- Closes the end of an equipment bay in a robot's frame, and holds the end cover, the deck's end and, at the front, a light board.
- Datum: robot's centre, x across, y lengthwise, z from the ground.
- Bay: floor underside z = 112, walls' outer faces x = ±67, all ending at y = 203. The end cover starts at y = 205.
- End cover: four M4 screws from inside, x = ±48, z = 169 and 210.5.
- Deck: underside z = 220, M4 screws from above at x = ±82, y = 192.
- Light board: two M3 standoffs outside, x = ±82, z = 198.
- Cables pass from bay to cover between the screw rows. So do two parts that stand in the plate's opening: at the rear a switch body, 17 mm in diameter at x = 38, z = 190, with terminals reaching in to y = 193; at the front the light board's plug, 7.4 x 5.8 mm at x = 0, z = 198.
- Screwdrivers for 10.5 mm screw heads pass lengthwise at x = ±98 and ±132, z = 124 and 150.
- Room: x = ±146 at z = 158, ±160 from z = 190 up.
- Damp air, light loads. 200 a year, one design for both ends.

Loads are light, so 2 mm mild steel does, laser-cut with two folds and welded to the bay's end. Bare, it would rust in the damp air, so it is painted after welding.

The outline follows the screwdrivers. Below z = 148 the plate is only 138 mm wide, enough to cover floor and walls. Its wings start at z = 158. The upper screw heads end at 150 + 5.25 = 155.25, so a straight tool passes under the wings with nearly 3 mm to spare.

Two tabs fold inward under the deck, 24 mm deep, with holes for M4 clinch nuts. The deck can then be screwed down from above with the bay closed.

The cable window is 110 x 31 mm, from z = 174 to 205, which leaves metal round all four cover screws. The light board's holes are in every plate. At the rear they stay empty, and that costs less than keeping a second part.

CAD program (CadQuery, mm):

```python
"""End plate."""

import math
import cadquery as cq

BELLY_Z, DECK_Z = 112, 220  # undersides of tray and deck
SIDES = (1, -1)
FRAME_T = 2
BAY_X = 67
END_Y = 205
TAB_W = 24
END_WINDOW = (110, 31, 189.5)  # width, height, middle
JAW_Z = 158
LIGHT_Z = 198
NOSE_BOSSES = [(s * 48, z) for s in SIDES for z in (169, 210.5)]
LIGHT_SCREWS = [(x, LIGHT_Z) for x in (-82, 82)]
CLEAR = {3: 3.4, 4: 4.5, 5: 5.5, 6: 6.6}  # clearance holes
CLINCH = {3: (4.2, 6.3, 1.5), 4: (5.4, 7.9, 2), 5: (6.4, 8.7, 2), 6: (8.7, 11, 4)}  # shank, body and height of clinch nuts
STANDOFF_D = 4.2
CORNER = 2
BEND_R = 2 * FRAME_T  # outside of the bend


def paired(half):
    """A symmetric outline from its half on the +x side."""
    return half + [(-x, z) for x, z in reversed(half)]


DECK_SCREWS = [(x, END_Y - 13) for x in (-82, 82)]

bend_y, bend_z = END_Y - BEND_R, DECK_Z - BEND_R  # axis of the bends
half = [(BAY_X + FRAME_T, BELLY_Z), (BAY_X + FRAME_T, JAW_Z - 10), (BAY_X + 12, JAW_Z), (144, JAW_Z), (156, 190), (156, bend_z)]
front = cq.Workplane("XZ", origin=(0, END_Y, 0))

plate = (
    front.polyline(paired(half)).close()
    .extrude(FRAME_T)
    .edges("|Y and (not >Z)").fillet(CORNER)
)

# tab with its bend, drawn from the side
c = math.sqrt(0.5)
inner_r = BEND_R - FRAME_T
tab = (
    cq.Workplane("YZ", origin=(70, 0, 0))
    .moveTo(END_Y, bend_z)
    .threePointArc((bend_y + BEND_R * c, bend_z + BEND_R * c), (bend_y, DECK_Z))
    .lineTo(END_Y - TAB_W, DECK_Z)
    .lineTo(END_Y - TAB_W, DECK_Z - FRAME_T)
    .lineTo(bend_y, DECK_Z - FRAME_T)
    .threePointArc((bend_y + inner_r * c, bend_z + inner_r * c), (END_Y - FRAME_T, bend_z))
    .close()
    .extrude(30)
    .edges("|Z and <Y").fillet(CORNER)
)
plate = plate.union(tab).union(tab.mirror("YZ"))

window = (
    cq.Workplane("XY")
    .box(END_WINDOW[0], 12, END_WINDOW[1])
    .edges("|Y").fillet(4)
    .translate((0, END_Y, END_WINDOW[2]))
)
nose_holes = front.pushPoints(NOSE_BOSSES).circle(CLEAR[4] / 2).extrude(6, both=True)
light_holes = front.pushPoints(LIGHT_SCREWS).circle(STANDOFF_D / 2).extrude(6, both=True)
deck_holes = (
    cq.Workplane("XY", origin=(0, 0, DECK_Z))
    .pushPoints(DECK_SCREWS)
    .circle(CLINCH[4][0] / 2)
    .extrude(4, both=True)
)

result = plate.cut(window).cut(nose_holes).cut(deck_holes).cut(light_holes)
```
